Two of these hold the pivot of a small crank that peels up the corner of a sheet under a suction frame. The pivot is a 12 mm pin. From its axis, the upright face of the frame's 60 mm square tube lies 90 mm back, with its middle 95 mm higher. The crank is 19 mm thick and turns between the two lugs, which stand 20 mm apart. The suction cups' lips lie 50 mm below the axis, so stay at least 20 mm above them. An air cylinder loads the pivot with 990 N along the tube's normal, and the crank's cup with up to 730 N vertically, shared by both lugs. The yearly need is 120.

The pivot hangs low and forward of the tube, so each lug is a slanting arm cut from flat plate: S355, 9.53 mm thick, laser cut and welded to the tube's face along a 50 mm edge. The tube's corners are rounded to 12 mm, so only the middle 36 mm of that edge touches it; at the ends the weld fills a gap of up to 2.3 mm.

One lug takes 495 N at 95 mm and 365 N at 90 mm, about 80 N m at the weld. On the 36 mm that touch the tube it causes about 39 MPa. Even if all of that reached the arm's narrowest part, about 39 mm wide with the 12 mm hole in it, it would cause no more than 35 MPa. The plate's thickness also gives the pin a broad seat. Below the hole the outline ends 18 mm under the axis, which leaves 32 mm to the cups' lips, and its corners are cut away. The laser cuts the two holes to 11 mm only. Once both lugs are welded on, the holes are drilled out and reamed to the 12 mm drawn, in one pass, so the pin runs straight through both. Paint follows after welding.

The part in build123d (millimetres):

```python
"""Crank lug, lying flat: the pivot's axis is z, x points away from the tube, and y points up."""

from collections import defaultdict, namedtuple
from build123d import *

STOUT = 9.53
PITCH = {3: 0.5, 4: 0.7, 5: 0.8, 6: 1, 8: 1.25, 10: 1.5, 12: 1.75, 14: 2, 16: 2, 20: 2.5, 24: 3}  # ISO 261
POINT = 0.3  # a drill's point, in diameters
Section = namedtuple("Section", "kind w h wall", defaults=(0, 0))  # w across, h high; a round's w is its diameter
TABLE_X = 2330  # middle of the suction frame when it is over the table
TRAVEL = 4900
BAY_X = TABLE_X - TRAVEL  # middle of the suction frame when parked
CUP_BAR = Section("box", 60, 60, 6)
CUP_BAR_Z = 2470
CUP_X = [BAY_X + 480 * (k - 3.5) for k in range(8)]
PEEL_X = CUP_X[-1] + 120
PEEL_Z = 2375
PEEL_PIN = 12
UNDER = (Align.CENTER, Align.CENTER, Align.MAX)
CUT = Mode.SUBTRACT


def tap(place, d, depth):
    """A blind thread, drilled three pitches deeper."""
    core, deep = round(d - PITCH[d], 1), depth + 3 * PITCH[d]
    with Locations(place):
        Cylinder(d / 2, depth, align=UNDER, mode=CUT)
        Cylinder(core / 2, deep, align=UNDER, mode=CUT)
        with Locations((0, 0, -deep)):
            Cone(0, core / 2, POINT * core, align=UNDER, mode=CUT)


def plate(t, outline, holes=(), windows=(), notches=(), taps=(), corner=0):
    """A flat piece on z = 0. outline: corner points, or (width, height) about the origin. Holes are (x, y, d), windows and notches (x, y, w, h)."""
    with BuildPart() as piece:
        with BuildSketch() as sketch:
            if len(outline) == 2:
                Rectangle(*outline)
            else:
                turn = sum(a[0] * b[1] - b[0] * a[1] for a, b in zip(outline, outline[1:] + outline[:1]))
                Polygon(*outline[::1 if turn > 0 else -1], align=None)
            if corner:
                fillet(sketch.vertices(), corner)
            openings = defaultdict(list)
            for x, y, *size in (*holes, *windows, *notches):
                openings[tuple(size)].append((x, y))
            for size, spots in openings.items():
                with Locations(*spots):
                    Circle(size[0] / 2, mode=CUT) if len(size) == 1 else Rectangle(*size, mode=CUT)
        extrude(amount=t)
        for place, d, depth in taps:
            tap(place, d, depth)
    return piece.part


x, z = CUP_X[-1] + CUP_BAR.w / 2 - PEEL_X, CUP_BAR_Z - PEEL_Z

result = plate(STOUT, [(x, z - 25), (-16, -12), (-6, -18), (6, -18), (18, -6), (18, 8), (x + 15, z + 25), (x, z + 25)], [(0, 0, PEEL_PIN)])
```
